This part joins a robot's shoulder shaft to its arm.

Datum: centre of the shoulder ball; y outward, z up, x along the arm's sideways hinge.
- Shaft flange at y = -47: 22 mm spigot, four M4 threads on a 36 mm circle at 45 degrees to the x axis, and a 4 mm dowel standing out 5 mm at x = +18 on one arm and -18 on the other. One part must serve both.
- Two arm links hang outside it, inner faces at x = ±31, each on a 1 mm friction washer. An M6 shoulder screw on the x axis draws each inward with 1,000 N.
- Each link has a stop slot for a 4 mm pin at z = 15, and a hole at y = -21 for the point of an M6 locking screw driven from inside.
- Covers: M3 at (±25, -10) on top, and on a 52 x 26 mm pattern on the flange side.
- An arm lead leaves the hollow shaft and runs down.
- Swing torque up to 10 N m. 120 a year.

Both hinge threads and the pin holes must line up and stand true to the flange face, so it is milled from one block of 6061-T6 aluminium.

It is a U. A 10 mm base lies on the flange, and two 8 mm lugs, rounded to 20 mm radius, reach out to the hinge. They are 60 mm wide overall, which leaves the links their washers. The 44 mm gap between them is open above and below: the lead drops through it, and there is room to turn the locking screws. Its inner corners have 6.35 mm radii, for a 12.7 mm cutter.

The hinge and locking threads go right through the lugs, so each is 8 mm long. The base has two dowel holes, at x = ±18, so one part fits either arm. If the screws slipped, the dowel alone would take 10 / 0.018 = 560 N, or 44 MPa in shear.

CAD program (CadQuery, mm):

```python
"""Knuckle."""

import cadquery as cq

CLEAR = {3: 3.4, 4: 4.5, 5: 5.5, 6: 6.6, 8: 9}  # clearance holes for metric screws
PITCH = {3: 0.5, 4: 0.7, 5: 0.8, 6: 1.0, 8: 1.25}
TAP_DRILL = {3: 2.5, 4: 3.3, 5: 4.2, 6: 5.0}
DOWEL = 4
DOWEL_HOLE = 3.97
DOWEL_SLIDE = 4.03
CHEST_WALL = 2.5
SHOULDER_Y = 253
BOSS_Y = 198
FRAME_HALF = 140
FLANGE_T = 7
FLANGE_PCD = 36
SPIGOT_D = 22
SHOULDER_UNIT = dict(long=BOSS_Y - CHEST_WALL - FRAME_HALF, lift=3.5)
TONGUE = 30
KNUCKLE_R, KNUCKLE_LUG, KNUCKLE_BASE, KNUCKLE_FILLET = 20, 8, 10, 6.35
COWL_HOLES = (52, 26)
STOP_PIN_R = 15
LOCK_R = 21


def tapped(body, plane, points, d, depth):
    """Blind tapped holes: the thread, and below it the rest of the drilled hole."""
    return (
        body.copyWorkplane(plane)
        .pushPoints(points)
        .hole(d, depth)
        .pushPoints(points)
        .hole(TAP_DRILL[d], depth + 2 * PITCH[d] + 0.5)
    )


def dowel_hole(depth, reamer=DOWEL_HOLE):
    """A blind reamed hole for a dowel along +y, and below it the rest of the drilled hole."""
    drilled = DOWEL - 0.2
    return (
        cq.Workplane("XY")
        .polyline([
            (0, 0),
            (reamer / 2, 0),
            (reamer / 2, depth),
            (drilled / 2, depth),
            (drilled / 2, depth + 0.5),
            (0, depth + 0.5 + 0.3 * drilled),
        ])
        .close()
        .revolve(360, (0, 0), (0, 1))
    )


def flange_face(unit):
    return unit["long"] + unit["lift"] + FLANGE_T


KNUCKLE_Y = FRAME_HALF + flange_face(SHOULDER_UNIT) - SHOULDER_Y
KNUCKLE_DOWELS = [(-FLANGE_PCD / 2, KNUCKLE_Y, 0), (FLANGE_PCD / 2, KNUCKLE_Y, 0)]  # one serves the left arm, and one the right
COWL_SCREWS = [(i * COWL_HOLES[0] / 2, k * COWL_HOLES[1] / 2) for i in (-1, 1) for k in (-1, 1)]
CAP_SCREWS = [(-(TONGUE - 5), -10), (TONGUE - 5, -10)]


def make_knuckle():
    inner, back = TONGUE - KNUCKLE_LUG, KNUCKLE_Y + KNUCKLE_BASE
    flange = cq.Workplane("XZ", origin=(0, KNUCKLE_Y, 0))
    side = cq.Workplane("YZ", origin=(TONGUE, 0, 0))
    top = cq.Workplane("XY", origin=(0, 0, KNUCKLE_R))

    knuckle = (
        cq.Workplane("YZ")
        .moveTo(0, -KNUCKLE_R)
        .threePointArc((KNUCKLE_R, 0), (0, KNUCKLE_R))
        .lineTo(KNUCKLE_Y, KNUCKLE_R)
        .lineTo(KNUCKLE_Y, -KNUCKLE_R)
        .close()
        .extrude(TONGUE, both=True)
    )
    slot = (
        cq.Workplane("XY")
        .box(2 * inner, KNUCKLE_R + 1 - back, 2 * KNUCKLE_R, centered=(True, False, True))
        .translate((0, back, 0))
        .edges("|Z and <Y")
        .fillet(KNUCKLE_FILLET)
    )
    knuckle = knuckle.cut(slot)

    knuckle = (
        knuckle.copyWorkplane(flange)
        .pushPoints([(0, 0)])
        .hole(SPIGOT_D)
        .polarArray(FLANGE_PCD / 2, 45, 360, 4)
        .hole(CLEAR[4])
    )
    # the lock screws are between the lugs, under the cap
    knuckle = (
        knuckle.copyWorkplane(side)
        .pushPoints([(0, 0), (-LOCK_R, 0)])
        .hole(6)
        .pushPoints([(0, STOP_PIN_R)])
        .hole(DOWEL_HOLE)
    )
    for place in KNUCKLE_DOWELS:
        knuckle = knuckle.cut(dowel_hole(6, DOWEL_SLIDE).translate(place))
    knuckle = tapped(knuckle, top, CAP_SCREWS, 3, 6)
    knuckle = tapped(knuckle, flange, COWL_SCREWS, 3, 6)
    return knuckle


result = make_knuckle()
```
